A wrist joint of a surgical robot has a belt pulley, 22.6 mm across its flanges, with wires coming up through its middle. They must be kept off it. Heights start at the fixed cap under the pulley: the pulley's top is at 12.2 mm, and a cover lies at 17.8 mm, with 3 mm needed for the wires below it. The wires leave through a bush that needs a 7 mm hole and has a 9 mm flange, 0.7 mm thick, on its lower side. Two of the cap's M2.5 screws, 17.5 mm to each side of the axis, are free for use; the belt leaves square to the line between them. Loads are only the pull of wires. Ten pieces a year.

The belt leaves at right angles to the two screws, so a narrow bridge over the pulley can stand on them and leave the belt's way open. I mill it from 6061-T6 bar, 10 mm wide.

The roof's underside is at 13.4 mm. The bush's flange hangs 0.7 mm below that and still clears the pulley by 0.5 mm. With a roof of 1.2 mm the top is at 14.6 mm, which leaves 3.2 mm to the cover for the wires.

A plain roof would not keep the wires on it: 6.3 mm of the pulley lies bare on each side, and a wire that slips off the edge rubs on the pulley. So the roof has a lip along each long edge, 1 mm wide and 2.6 mm high. That leaves 0.6 mm under the cover, too little for a wire 1 mm thick to pass. Between the lips the wires have a way 8 mm wide, open at both ends.

The posts start 12.2 mm from the axis, 0.9 mm outside the pulley's flanges, and are 2.6 mm thick. The feet are 2.5 mm thick with round ends. Their holes have only 0.1 mm of play, because the screws also centre the bush over the joint. The screw heads just clear the posts, by 0.45 mm.

The part in CadQuery (millimetres):

```python
"""Small cable guard. Bridges the pulley and holds the bush that the wires leave through; they run along its roof, between two lips.
The cap's face, from which the brief gives its heights, is at z = 29.7."""

import cadquery as cq

spline_w, spline_pcd, spline_screw, spline_z = 5, 35, 2.5, 22.7
cap_t = 2
tube_d = 4
belt_w, belt_z, flange_t = 4, 38.8, 0.6
END_BUSH_WALL, END_BUSH_FLANGE_T = 1.5, 0.7  # steadies a tube's head in the guard
GUARD_T, GUARD_GAP = 1.2, 0.5
# the guard over the small pulleys, on two of the input cap's screws; width and height of its lips
BRIDGE_WIDTH, BRIDGE_FOOT, BRIDGE_END = 10, 2.5, 20.5
inner, outer = 12.2, 14.8
lip, lip_h = 1, 2.6
GUARD_PLAY = 0.1  # round the screws that centre the guards

cap_top = spline_z + spline_w + cap_t
pulley_face = belt_w + 1
pulley_top = belt_z + pulley_face / 2 + flange_t
bush_d = tube_d + 2 * END_BUSH_WALL
bush_z = pulley_top + GUARD_GAP
guard_under = bush_z + END_BUSH_FLANGE_T
guard_top = guard_under + GUARD_T
BRIDGE_FEET = [(0, spline_pcd / 2), (0, -spline_pcd / 2)]


def block(width, length, start, end):
    return cq.Workplane("XY", origin=(0, 0, start)).rect(width, length).extrude(end - start)


guard = (
    cq.Workplane("XY", origin=(0, 0, cap_top))
    .slot2D(2 * BRIDGE_END, BRIDGE_WIDTH, 90)
    .extrude(BRIDGE_FOOT)
    .union(block(BRIDGE_WIDTH, 2 * outer, cap_top, guard_top + lip_h))
    .cut(block(BRIDGE_WIDTH - 2 * lip, 2 * outer, guard_top, guard_top + lip_h))  # the wires' way, between the lips
    .cut(block(BRIDGE_WIDTH, 2 * inner, cap_top, guard_under))
    .copyWorkplane(cq.Workplane("XY", origin=(0, 0, guard_top)))
    .pushPoints([(0, 0)])
    .hole(bush_d)
    .pushPoints(BRIDGE_FEET)
    .hole(spline_screw + GUARD_PLAY)
)

result = guard
```
